This part holds a 12 kg robot arm on its plinth and takes in the supply cable. Datum: plinth face z = 0, arm axis x = y = 0.

- Plinth: four M10 threads on a 136 mm square; two 8 mm dowels at x = 72, y = ±49.
- First joint: face at z = 72, neck 132 mm across. It has a 40 mm spigot, 4 mm long, and eight M6 screws on a 70 mm circle (first at 22.5°) that reach 12.5 mm in. Two 8 mm dowels sit at radius 43, at 0° and 135°, and enter 8 mm.
- Panel connector facing +x, centred at z = 25: flange 74 × 47 mm, body 41.4 × 25.4 mm reaching 18 mm back, four M3 screws on 57 × 28 mm.
- Room inside for a 70 mm square loop of harness, reached from below and closed against dust.
- Loads: 600 N m tilting, 459 N m about the axis.
- Footprint with connector (it stands out 14 mm): 200 × 200 mm at most.
- 200 a year.

A hollow body with a side hood suits a sand casting in A356: 200 a year pay for a pattern, but hardly for a die. The outside has 1° of draft.

The plate is 160 mm square and 14 mm thick, spot-faced to 12.5 mm under the bolt heads. Tilting about its edge, the two far bolts act at 148 mm: 600 / (2 × 0.148) = 2.0 kN each, which is little for an M10.

The column tapers to the joint's 132 mm neck. Its hollow is 116 mm wide at the floor, which leaves walls of about 10 mm and room for the harness loop. The top is 14 mm thick, so the M6 screws hold over their full 12.5 mm.

The hood is 76 mm wide and 50 mm high, to back the connector's whole flange. A 42 × 26 mm window passes the connector's body. Underneath, a recess 136 mm across and 3 mm deep takes a sheet lid on four M3 screws. The outer edges of underside, top and hood are broken by 0.4 mm.

CAD program (CadQuery, mm):

```python
"""Foot."""

import math
import cadquery as cq

FOOT_HEIGHT = 72
EDGE = 0.5  # lead-in chamfer
EDGE_BREAK = 0.4  # on cut edges that a hand meets
BOLTS = 8  # screws in a bolt circle
HALF_STEP = 180 / BOLTS
POINT = 140  # drill point
PITCH = {3: 0.5, 4: 0.7, 5: 0.8, 6: 1, 8: 1.25, 10: 1.5}
CLEAR = {2.2: 2.4, 3: 3.4, 4: 4.5, 5: 5.5, 6: 6.6, 8: 9, 10: 11}
PILOT, LINK_WALL, LINK_CIRCLE, LINK_SCREW = 40, 14, 70, (6, 30)
DOWEL, DOWEL_RADIUS, DOWEL_ANGLES = (8, 16), 43, (0, 135)
NECK = 132
FOOT, FOOT_PLATE, FOOT_CORNER, FOOT_FILLET, FOOT_HOLLOW = 160, 14, 6, 7, 116
FOOT_BOLT, FOOT_BOLT_SQUARE, FOOT_SPOT = (10, 25), 136, (19, 1.5)
FOOT_DOWEL, FOOT_DOWEL_AT = 8, (72, 49)
FOOT_LID = 136
FOOT_LID_RECESS = 3
FOOT_LID_CIRCLE = 124
FOOT_LID_SCREW = (3, 8)
HOOD, HOOD_HEIGHT, HOOD_ROUND, HOOD_FACE = 76, 50, 10, 82
PLUG_Z = 25
PLUG_WINDOW = (42, 26)
PLUG_HOLES, PLUG_SCREW = (57, 28), (3, 10)


def polar(radius, angle):
    return radius * math.cos(math.radians(angle)), radius * math.sin(math.radians(angle))


def drill(d, depth, pitch=0):
    """The shape of a blind hole, down from the origin; a tapped hole (one with a pitch) is drilled deeper."""
    radius = (d - pitch) / 2
    drill_depth = depth + 2.5 * pitch
    tip = radius / math.tan(math.radians(POINT / 2))
    corners = [(0, 0), (d / 2, 0), (d / 2, -depth)]
    if pitch:
        corners += [(radius, -depth), (radius, -drill_depth)]
    corners.append((0, -drill_depth - tip))
    return cq.Workplane("XZ").polyline(corners).close().revolve(360, (0, 0, 0), (0, 1, 0)).val()


def top(z):
    return cq.Workplane("XY", origin=(0, 0, z))


def bottom(z):
    return cq.Workplane(cq.Plane(origin=(0, 0, z), xDir=(1, 0, 0), normal=(0, 0, -1)))


def hood_plane():
    return cq.Workplane("YZ", origin=(HOOD_FACE, 0, PLUG_Z))


def foot_blank():
    """The foot as cast, drafted from its underside: 1 degree outside, 2 degrees in the hollow."""
    lean = math.tan(math.radians(1))
    neck_height = FOOT_HEIGHT - FOOT_PLATE
    neck = cq.Solid.makeCone(NECK / 2 + neck_height * lean, NECK / 2, neck_height, cq.Vector(0, 0, FOOT_PLATE))

    foot, head = HOOD / 2 + HOOD_HEIGHT * lean, HOOD / 2
    hood_sketch = (
        cq.Sketch()
        .polygon([(-foot, 0), (foot, 0), (head, HOOD_HEIGHT), (-head, HOOD_HEIGHT), (-foot, 0)])
        .vertices(">Y")
        .fillet(HOOD_ROUND)
    )
    hood = (
        cq.Workplane("YZ", origin=(FOOT_HOLLOW / 4, 0, 0))
        .placeSketch(hood_sketch)
        .extrude(HOOD_FACE - FOOT_HOLLOW / 4)
    )

    ceiling = FOOT_HEIGHT - LINK_WALL
    narrow = FOOT_HOLLOW / 2 - 2 * ceiling * lean
    hollow = (
        cq.Workplane("XZ")
        .polyline([(0, 0), (FOOT_HOLLOW / 2, 0), (narrow, ceiling), (0, ceiling)])
        .close()
        .revolve(360, (0, 0, 0), (0, 1, 0))
        .faces(">Z")
        .edges()
        .fillet(4)
    )

    return (
        cq.Workplane("XY")
        .placeSketch(cq.Sketch().rect(FOOT, FOOT).vertices().fillet(FOOT_CORNER))
        .extrude(FOOT_PLATE, taper=1)
        .union(neck)
        .edges("%CIRCLE")
        .edges(cq.selectors.RadiusNthSelector(-1))
        .fillet(FOOT_FILLET)
        .union(hood)
        .faces("<Z or >Z or >X")
        .edges()
        .chamfer(EDGE_BREAK)
        .cut(hollow)
    )


WINDOW_DEPTH, WINDOW_ROUND = 31, 6.5

part = (
    foot_blank()
    .copyWorkplane(top(FOOT_HEIGHT))
    .pushPoints([(0, 0)])
    .hole(PILOT, LINK_WALL + 1)
    .faces(">Z")
    .edges(cq.selectors.RadiusNthSelector(0))
    .chamfer(EDGE)
)

part = part.cut(cq.Workplane("XY").circle(FOOT_LID / 2).extrude(FOOT_LID_RECESS))

window = cq.Sketch().rect(*PLUG_WINDOW).vertices().fillet(WINDOW_ROUND)
part = part.cut(hood_plane().placeSketch(window).extrude(-WINDOW_DEPTH))

# What a joint's output flange is screwed to: a bolt circle and its dowels
link_dowel = drill(DOWEL[0], DOWEL[1] / 2 + 1.5)
part = (
    part.copyWorkplane(top(FOOT_HEIGHT))
    .polarArray(LINK_CIRCLE / 2, HALF_STEP, 360, BOLTS)
    .hole(LINK_SCREW[0], LINK_WALL + 2.5 * PITCH[LINK_SCREW[0]])
    .copyWorkplane(top(FOOT_HEIGHT))
    .pushPoints([polar(DOWEL_RADIUS, angle) for angle in DOWEL_ANGLES])
    .cutEach(lambda loc: link_dowel.moved(loc), True)
)

part = (
    part.copyWorkplane(top(FOOT_PLATE))
    .rarray(FOOT_BOLT_SQUARE, FOOT_BOLT_SQUARE, 2, 2)
    .cboreHole(CLEAR[FOOT_BOLT[0]], FOOT_SPOT[0], FOOT_SPOT[1], FOOT_PLATE)
    .copyWorkplane(top(FOOT_PLATE))
    .pushPoints([(FOOT_DOWEL_AT[0], s * FOOT_DOWEL_AT[1]) for s in (1, -1)])
    .hole(FOOT_DOWEL, FOOT_PLATE)
)

lid_hole = drill(FOOT_LID_SCREW[0], 7, PITCH[FOOT_LID_SCREW[0]])
plug_hole = drill(PLUG_SCREW[0], 7.5, PITCH[PLUG_SCREW[0]])
part = (
    part.copyWorkplane(bottom(FOOT_LID_RECESS))
    .polarArray(FOOT_LID_CIRCLE / 2, 45, 360, 4)
    .cutEach(lambda loc: lid_hole.moved(loc), True)
    .copyWorkplane(hood_plane())
    .rarray(*PLUG_HOLES, 2, 2)
    .cutEach(lambda loc: plug_hole.moved(loc), True)
)

result = part
```
